A 15 mm stepper drives a toy robot's wheel through gears, and this is the first of them. Its torque is at most 1.2 mN m. The motor's shaft is 1.5 mm across, with a flat 0.45 mm from its centre that runs from 2.3 to 5.0 mm above the motor's face. The mating gear is plastic and has 30 teeth of module 0.4 at 20 degrees, with a profile shift of −0.3. It lies 8.0 mm away and is 1.8 mm wide, starting 2.7 mm above the same face. The motor goes in with this part already fitted, through a 5.5 mm hole, and a stop stands at 5.5 mm. 100,000 are needed a year.

The centre distance sets the tooth count: 2 × 8.0 / 0.4 − 30 = 10. Ten standard teeth would be deeply undercut, so they get a profile shift of +0.3. That thickens their roots and matches the −0.3 of the mate. The tips reach 2.48 mm from the centre, so the pinion passes the 5.5 mm hole with 0.27 mm to spare.

Acetal runs dry against another plastic gear, and the load is small: 1.2 mN m at 2 mm is 0.6 N on a tooth. The pinion is injection moulded, with its gate on the end face, away from the teeth.

The bore is 1.48 mm, a light press on the shaft, and its flat carries the torque. The pinion is 2.7 mm long and fills the shaft's flat. This overlaps the mate by 0.4 mm or more at each side, so small axial errors don't narrow the contact.

The part in OpenSCAD (millimetres):

```openscad
// Motor pinion. Its bore has a flat, like the motor's shaft. Its lower end lies on z = 0, which is 2.3 mm above the motor's face.

$fn = 96;

MODULE = 0.4;
PINION = 10;
SHIFT = 0.3;
BACKLASH = 0.08;
PINION_Z = 2.3;
GEAR_PIN_D = 1.5;
MOTOR_FLAT = 0.45;
MOTOR_TIP = 5;
FLANK_STEPS = 12;

function involute(a) = tan(a) - a * PI / 180;
function point(r, a) = r * [cos(a), sin(a)];

// Centre of the circle through three points
function centre(p, q, r) =
    let (u = q - p, v = r - p, d = 2 * cross(u, v))
    p + [v.y * (u * u) - u.y * (v * v), u.x * (v * v) - v.x * (u * u)] / d;

// Points of the arc from p through q to r, less than half a turn
function arc(p, q, r) =
    let (
        c = centre(p, q, r),
        start = atan2(p.y - c.y, p.x - c.x),
        end = atan2(r.y - c.y, r.x - c.x),
        sweep = (end - start + 540) % 360 - 180
    )
    [for (i = [0:FLANK_STEPS]) c + point(norm(p - c), start + sweep * i / FLANK_STEPS)];

// Involute teeth at 20 degrees, one of them on +x.
module gear_outline(teeth, shift) {
    pitch_r = MODULE * teeth / 2;
    angle = 20;
    base = pitch_r * cos(angle);
    tip = pitch_r + MODULE * (1 + shift) - 0.04;
    root = pitch_r - MODULE * (1.25 - shift);
    low = max(base, root);
    function half(r) = 180 / PI * (
        (MODULE * (PI / 2 + 2 * shift * tan(angle)) - BACKLASH / 2) / (2 * pitch_r)
        + involute(angle) - involute(acos(min(base / r, 1))));

    radii = [low, (low + tip) / 2, tip];
    polygon([
        for (k = [0:teeth - 1])
            let (
                middle = 360 * k / teeth,
                a = [for (r = radii) point(r, middle - half(r))],
                b = [for (r = radii) point(r, middle + half(r))]
            )
            each concat(
                [point(root, middle - half(low))],
                arc(a[0], a[1], a[2]),
                arc(b[2], b[1], b[0]),
                [point(root, middle + half(low))]
            )
    ]);
}

module bore() {
    intersection() {
        circle(GEAR_PIN_D / 2 - 0.01);
        translate([MOTOR_FLAT - GEAR_PIN_D * 2, -GEAR_PIN_D])
            square(GEAR_PIN_D * 2);
    }
}

linear_extrude(MOTOR_TIP - PINION_Z)
    difference() {
        gear_outline(PINION, SHIFT);
        bore();
    }
```
